This piece closes the underside of a 300 g floor robot and carries its gearbox. Datum: floor z = 0, x across, y rearwards from the shells' seam.

- Shells grip its rim at z 8.2 to 8.6, 1.5 mm inside a sole about 82 × 80 mm.
- Turret, swivelling at (0, -6.5): 42 mm dish, 7 mm spigot to z 19, thrust ring at z 19.2 carrying up to 3 N. A 3 mm journal runs through; its gear starts at z 21.5.
- Fixed 2 mm gear pins, feet at z 19.2: (-15, 24.2), (-13.62, 12.28), (-5.96, 3.04), (10.22, -12.3). Their gears start at z 22.0, 24.1, 21.5 and 24.1.
- Turning 2 mm shaft: (0, -17). Its gear starts at z 24.1.
- Motor, 20 high, 15 deep: axis y 24.2, z 19.3, from x -3 to 22; end bosses 6 and 10 mm. Its two 0.9 mm leads pass out through a notch in the cover's rim at y 12.
- Rear axle, 2 mm: y 28.2, z 7.5. Its wheels, 15 mm across and 4 mm wide, start at x ±27.4.
- Gearbox cover: rim at z 8.6, screws at (±24.5, -22) and (±26.5, 3.5), in 4.6 mm bosses that end at z 18.

It must also catch the toy when it tips forward. 200,000 a year.

One piece has to hold every shaft centre of the gearbox, so I mould it in ABS, with a 1.5 mm floor from z 7.1 to 8.6 and a bevelled rim for the shells' groove.

The floor rises into a well of 22 mm radius, which leaves 1 mm round the turret's dish. Its roof at z 19.2 takes the thrust ring, and a collar guides the spigot. Above it a boss with a 3.1 mm bore carries the journal and ends 0.2 mm under the gear.

Bosses with 1.97 mm holes grip the gear pins; the turning shaft gets 2.1 mm. The motor's end bosses rest in half-round notches of two cheeks. The rear axle drops into a 2.2 mm trough that is open at the top, and the cover's rim then keeps it there.

Four hollow pillars take the cover's screws from below. Two pegs under the toes end 2 mm above the floor and touch first when the toy tips.

The model, in CadQuery:

```python
"""Base."""

import math
import cadquery as cq

WALL = 1.5
CORNER, ROOT = WALL / 2, 0.4  # radii inside the corners between walls, and at the feet of bosses and ribs
FRONT, REAR = -1, 1


def both(half):
    """A whole outline from its right half, which runs from the top to the bottom."""
    return tuple(half) + tuple((-x, z) for x, z in reversed(half) if x)


SOLE_SIDE = [(40, 18), (40.6, 8), (41.2, -2), (41.8, -12), (37, -20), (0, -20)]
SOLE_PLAN = {FRONT: both([(0, 35.8), (3, 37.6), (8, 39.3), (19, 40), (30, 39.2), (37.4, 35.6), (39.4, 28), *SOLE_SIDE]),
             REAR: both([(0, 40), (16, 40), (30, 40), (38.4, 39.6), (39.4, 30), *SOLE_SIDE])}  # heel
SHAFT, JOURNAL, PRESS_BORE, PLAY = 2, 3, 1.97, 0.1  # the press bore grips the gear pins
RUNNING_BORE, JOURNAL_BORE, TROUGH = SHAFT + PLAY, JOURNAL + PLAY, SHAFT + 2 * PLAY
SCREW_HOLE = 2.6
BOSS = 4.6
SCREW_WELL = 4.8
VESTIGE = 0.5  # what a gate may leave standing
LEAD_IN = 0.3
FUNNEL = 0.5
PIN_TAPER = 0.01
MODULE = 1
CROWN_PITCH_Y = -11
FINE = 0.5
MOTOR_PINION = 10
STEP_WHEEL = 33
STEP_PINION = 15
MAIN_WHEEL = 30
TOP_PINION = 14
SLOW_WHEEL = 30
TAKE_OFF = 12
FIRST_HUB = 0.4
FLOOR_Z = 7.1
WELL_ROOF = 19.2
FLOOR_TOP = FLOOR_Z + WALL
WELL_TOP = WELL_ROOF + WALL
LAYER = 2.6
LOW, MIDDLE = (21.5 + k * LAYER for k in range(2))
WIDE_HUB = 5.2
MAIN_BEARING_TOP = LOW - 0.2
PIN_Z = WELL_ROOF
PIN_BOSS = 3.8
PIN_PAD = 0.7
TURRET_AT, FIRST_AT, THIRD_WAY = cq.Vector(0, -6.5), cq.Vector(-15, 24.2), 122
TAKE_OFF_AT = cq.Vector(0, CROWN_PITCH_Y - MODULE * TAKE_OFF / 2)
MOTOR_X = -3
MOTOR_Z = 19.3
MOTOR_FLATS = 15
MOTOR_LENGTH = 25
MOTOR_NOSE = 6
MOTOR_TAIL = 10
WHEEL_WIDTH = 4
TURRET_Z = 2
CAP_TOP = 17
SPIGOT = 7
WELL_R, WELL_SHOULDER, WELL_ROOF_R, WELL_FOOT = 22, 9, 19, 0.5  # the radius at its foot leaves room for the cover's rim
WHEEL_PLAY = 0.25
REAR_WHEEL_D = 15
REAR_AXLE_Y = 28.2
REAR_WHEEL_X = 27.4
REAR_HUB = 0.1
PILLARS, PILLAR_R, PILLAR_SEAT, PILLAR_TOP = [(24.5, -22), (26.5, 3.5)], 3.9, 18, 23.4
BASE_EDGE = [(FLOOR_Z, 3.15), (8.2, 1.75), (FLOOR_TOP, 1.7)]
BASE_PLAN = both([(x, -d) for x, d in SOLE_PLAN[FRONT][:9]] + [(41, 0)] + [*reversed(SOLE_PLAN[REAR][:7])])
BASE_HEEL = 37.9  # a flat for the gate, whose vestige stays clear of the rear shell
PEG_AT, PEG_D, PEG_Z = (30, -32), 4.3, 2
LEAD_CLIP_AT = (23, 12)
CLIP_T = 1.4
CLIP_HIGH = 2.2
WIRE = 0.9


def bearing(start, end):
    return math.degrees(math.atan2(end.y - start.y, end.x - start.x))


def toward(way, length):
    return cq.Vector(length * math.cos(math.radians(way)), length * math.sin(math.radians(way)))


def between(a, from_a, b, from_b):
    """The place at those distances from a and b, to the left of the line from a to b."""
    span = (b - a).Length
    return a + toward(bearing(a, b) + math.degrees(math.acos((from_a ** 2 + span ** 2 - from_b ** 2) / (2 * from_a * span))), from_a)


def mirrored(places):
    """Places (x, z, ...) on the right side, and their twins on the left."""
    return [(side * x, *rest) for x, *rest in places for side in ((-1, 1) if x else (1,))]


STEP_SPAN = FINE * (STEP_WHEEL + STEP_PINION) / 2
THIRD_AT = TURRET_AT + toward(THIRD_WAY, FINE * (MAIN_WHEEL + STEP_PINION) / 2)
SECOND_AT = between(THIRD_AT, STEP_SPAN, FIRST_AT, STEP_SPAN)
LAY_AT = between(TAKE_OFF_AT, FINE * (SLOW_WHEEL + STEP_PINION) / 2, TURRET_AT, FINE * (TOP_PINION + STEP_WHEEL) / 2)
LAY_AT = cq.Vector(-LAY_AT.x, LAY_AT.y)
FIRST_ROOT_Z = MOTOR_Z + FINE * (MOTOR_PINION / 2 + 1.25)
GEAR_PINS = [(FIRST_AT, FIRST_ROOT_Z - FIRST_HUB), (SECOND_AT, MIDDLE), (THIRD_AT, LOW), (LAY_AT, MIDDLE)]


def inset(outline, by):
    """The outline moved inward."""
    ring = [cq.Vector(*p) for p in outline]
    way = math.copysign(1, sum(a.cross(b).z for a, b in zip(ring, ring[1:] + ring[:1])))
    moved = []
    for a, p, b in zip(ring[-1:] + ring[:-1], ring, ring[1:] + ring[:1]):
        u, v = (p - a).normalized(), (b - p).normalized()
        q = p + cq.Vector(0, 0, way).cross(u + v) * (by / max(1 + u.dot(v), 1))
        moved.append((q.x, q.y))
    return moved


def profile(*corners):
    """A polygon; a corner with a third number is rounded with that radius."""
    shape = cq.Sketch().polygon([corner[:2] for corner in (*corners, corners[0])])
    for x, y, radius in (corner for corner in corners if len(corner) == 3):
        shape = shape.vertices(cq.NearestToPointSelector((x, y))).fillet(radius).reset()
    return shape


def feet(part, z, *radii):
    """The round edges of those radii at that height."""
    return part.edges("%CIRCLE").filter(
        lambda edge: abs(edge.Center().z - z) < 0.01 and any(abs(edge.radius() - r) < 0.1 for r in radii))


def loop(points):
    """A closed, uniform cubic B-spline with those control points."""
    knots = [(a + b * 4 + c) * (1 / 6) for a, b, c in zip(points, points[1:] + points[:1], points[2:] + points[:2])]
    tangent = (points[2] - points[0]) * 0.5
    return cq.Edge.makeSpline(knots + knots[:1], tangents=[tangent, tangent],
                              parameters=[float(k) for k in range(len(knots) + 1)], scale=False)


def ruled(rings):
    """A solid through closed curves, straight from each to the next."""
    sides = [cq.Face.makeRuledSurface(a, b) for a, b in zip(rings, rings[1:])]
    ends = [cq.Face.makeFromWires(cq.Wire.assembleEdges([ring])) for ring in (rings[0], rings[-1])]
    return cq.Solid.makeSolid(cq.Shell.makeShell([ends[0], *sides, ends[1]])).fix()


def cone(foot, top, height):
    return cq.Workplane(obj=cq.Solid.makeCone(foot, top, height))


def placed(tool, places, z):
    """The tool at each of the places, at that height."""
    return cq.Workplane(origin=(0, 0, z)).pushPoints(places).eachpoint(lambda at: tool.val().moved(at), True)


def cored_hole(d, deep, lead=LEAD_IN, taper=PIN_TAPER):
    """A blind hole down from z = 0, with a lead-in and the taper of its core pin."""
    return (
        cq.Workplane("XZ")
        .polyline([(0, 0), (d / 2 + lead, 0), (d / 2, -lead), (d / 2 - taper * deep, -deep), (0, -deep)])
        .close()
        .revolve(360, (0, 0), (0, 1))
    )


def bore(d, low, high):
    """A through hole with a lead-in at both ends."""
    lead = min(LEAD_IN, (high - low) / 8)
    return (
        cq.Workplane("XZ")
        .polyline([(0, low), (d / 2 + lead, low), (d / 2, low + lead), (d / 2, high - lead), (d / 2 + lead, high), (0, high)])
        .close()
        .revolve(360, (0, 0), (0, 1))
    )


def base_hollows():
    """What is sunk into the base from below: the turret's well with its collar and the pads under the pins, and the screw wells."""
    collar = SPIGOT / 2 + 0.12
    return (
        cq.Workplane("XZ", origin=(TURRET_AT.x, TURRET_AT.y, 0))
        .placeSketch(profile(
            (0, TURRET_Z), (WELL_R, TURRET_Z), (WELL_R - 0.1, WELL_SHOULDER), (WELL_ROOF_R, WELL_ROOF, CORNER), (collar + WALL, WELL_ROOF, ROOT),
            (collar + WALL - 0.1, CAP_TOP + 0.3), (collar + LEAD_IN, CAP_TOP + 0.3), (collar, CAP_TOP + 0.6), (collar, WELL_ROOF, LEAD_IN), (0, WELL_ROOF)))
        .revolve(360, (0, 0), (0, 1))
        .cut(placed(cone(PIN_BOSS / 2 - 0.3, PIN_BOSS / 2 + 0.1, PIN_PAD), [THIRD_AT, LAY_AT, TAKE_OFF_AT], WELL_ROOF - PIN_PAD))
        .union(placed(cone(SCREW_WELL / 2 + 0.2, SCREW_WELL / 2, PILLAR_SEAT - WALL - FLOOR_Z), mirrored(PILLARS), FLOOR_Z))
    )


def axle_trough():
    r = TROUGH / 2
    return (
        cq.Workplane("YZ", origin=(-REAR_WHEEL_X, REAR_AXLE_Y, REAR_WHEEL_D / 2))
        .moveTo(-r, 0)
        .threePointArc((0, -r), (r, 0))
        .lineTo(r + 0.15, MOTOR_Z - 7)
        .lineTo(-r - 0.15, MOTOR_Z - 7)
        .close()
        .extrude(2 * REAR_WHEEL_X)
    )


can_end = MOTOR_X + MOTOR_LENGTH
base = cq.Workplane(obj=ruled([loop([cq.Vector(x, y, z) for x, y in inset(BASE_PLAN, by)]) for z, by in BASE_EDGE]))
base = base.cut(cq.Workplane("XZ", origin=(0, BASE_HEEL, 0)).rect(100, 100).extrude(-10))

# Skirt and well of the turret, and the toe pegs
base = base.union(
    cq.Workplane("XZ", origin=(TURRET_AT.x, TURRET_AT.y, 0))
    .placeSketch(profile(
        (0, TURRET_Z), (WELL_R + 1.2, TURRET_Z), (WELL_R + WALL, FLOOR_Z + 0.5), (WELL_R + 1.4, WELL_SHOULDER + 0.3),
        (WELL_ROOF_R + 1.1, WELL_TOP, CORNER + WALL), (0, WELL_TOP)))
    .revolve(360, (0, 0), (0, 1))
)
base = feet(base, FLOOR_Z, WELL_R + WALL).fillet(CORNER)
base = feet(base, FLOOR_TOP, WELL_R + WALL).fillet(WELL_FOOT)
peg = cone(PEG_D / 2 - 0.1, PEG_D / 2 + 0.1, FLOOR_Z - PEG_Z + 0.5).faces("<Z").edges().fillet(0.8)
base = base.union(placed(peg, mirrored([PEG_AT]), PEG_Z))

# Pillars for the cover, and bosses of the gear pins
base = base.union(placed(cone(PILLAR_R, PILLAR_R - 0.25, PILLAR_TOP - FLOOR_TOP), mirrored(PILLARS), FLOOR_TOP))
for at, top in [(at, low - 0.1) for at, low in GEAR_PINS] + [(TAKE_OFF_AT, MIDDLE - 0.1)]:
    base = base.union(placed(cone(PIN_BOSS / 2 + 0.15, PIN_BOSS / 2, top - FLOOR_TOP), [at], FLOOR_TOP))
base = (
    feet(base, FLOOR_TOP, PILLAR_R, PIN_BOSS / 2 + 0.15)
    .filter(lambda edge: edge.IsClosed())
    .add(feet(base, FLOOR_Z, PEG_D / 2 + 0.1))
    .fillet(ROOT)
)

# Clip that holds the motor's leads under the cover's notch
base = base.union(
    cq.Workplane(origin=(*LEAD_CLIP_AT, FLOOR_TOP))
    .rarray(1, 2 * WIRE + CLIP_T + 0.05, 1, 2)
    .box(3, CLIP_T, CLIP_HIGH, centered=(True, True, False))
)

# Cheeks that cradle the motor
rise = MOTOR_Z - FLOOR_TOP
flare = rise * math.tan(math.radians(0.6))
seat = cq.Workplane(origin=(MOTOR_X + MOTOR_LENGTH / 2, FIRST_AT.y, FLOOR_TOP))
length, width = MOTOR_LENGTH + 2.7, MOTOR_FLATS + 2.6
cheeks = seat.placeSketch(
    cq.Sketch().rect(length + 2 * flare, width + 2 * flare).vertices().fillet(1 + flare),
    cq.Sketch().rect(length, width).vertices().fillet(1).moved(cq.Location(cq.Vector(0, 0, rise))),
).loft()
for length, width in ((MOTOR_LENGTH + 0.35, MOTOR_FLATS + 0.3), (MOTOR_LENGTH - 6, MOTOR_FLATS + 4)):
    cheeks = cheeks.cut(
        seat.rect(length - 2 * flare, width - 2 * flare).workplane(offset=rise).rect(length, width).loft()
    )
base = base.union(cheeks)
for x, d in ((MOTOR_X, MOTOR_NOSE), (can_end, MOTOR_TAIL)):
    base = base.cut(cq.Workplane("YZ", origin=(x - 2, FIRST_AT.y, MOTOR_Z)).circle(d / 2).extrude(4))

# Trough of the rear axle, and slots of its wheels with room for the gate on each hub's cap
trough_r, trough_end = TROUGH / 2 + 1.3, REAR_WHEEL_X - REAR_HUB - WHEEL_PLAY
base = base.union(
    cq.Workplane("YZ", origin=(-trough_end, REAR_AXLE_Y, REAR_WHEEL_D / 2))
    .moveTo(-trough_r, 0)
    .threePointArc((0, -trough_r), (trough_r, 0))
    .close()
    .extrude(2 * trough_end)
)
base = base.edges("|X").filter(lambda edge: abs(edge.Center().z - FLOOR_Z) < 0.01).fillet(CORNER)
base = base.cut(axle_trough())
base = base.cut(
    cq.Workplane(origin=(0, 0, FLOOR_Z))
    .pushPoints(mirrored([(REAR_WHEEL_X + (WHEEL_WIDTH + VESTIGE) / 2, REAR_AXLE_Y)]))
    .rect(WHEEL_WIDTH + VESTIGE + 0.7, REAR_WHEEL_D + 0.8)
    .extrude(WALL)
    .edges("|Z")
    .fillet(0.5)
)
base = base.cut(base_hollows())
base = base.cut(placed(cored_hole(BOSS + 0.3, PILLAR_TOP - PILLAR_SEAT, FUNNEL), mirrored(PILLARS), PILLAR_TOP))
base = base.cut(
    cq.Workplane(origin=(0, 0, FLOOR_TOP))
    .pushPoints(mirrored(PILLARS))
    .circle(SCREW_HOLE / 2)
    .extrude(PILLAR_TOP - FLOOR_TOP)
)

# The gear pins are pressed to the bottom of their holes; the take-off shaft runs in its own
for at, low, d in [(at, low, PRESS_BORE) for at, low in GEAR_PINS] + [(TAKE_OFF_AT, MIDDLE, RUNNING_BORE)]:
    base = base.cut(placed(cored_hole(d, low - 0.1 - PIN_Z, taper=0), [at], low - 0.1))

# Bearing of the main shaft, with a thrust boss for the main gear
base = base.union(
    cq.Workplane(origin=(TURRET_AT.x, TURRET_AT.y, WELL_TOP)).circle(WIDE_HUB / 2).extrude(MAIN_BEARING_TOP - WELL_TOP)
)
base = base.cut(bore(JOURNAL_BORE, WELL_ROOF, MAIN_BEARING_TOP).translate(TURRET_AT))

result = base
```
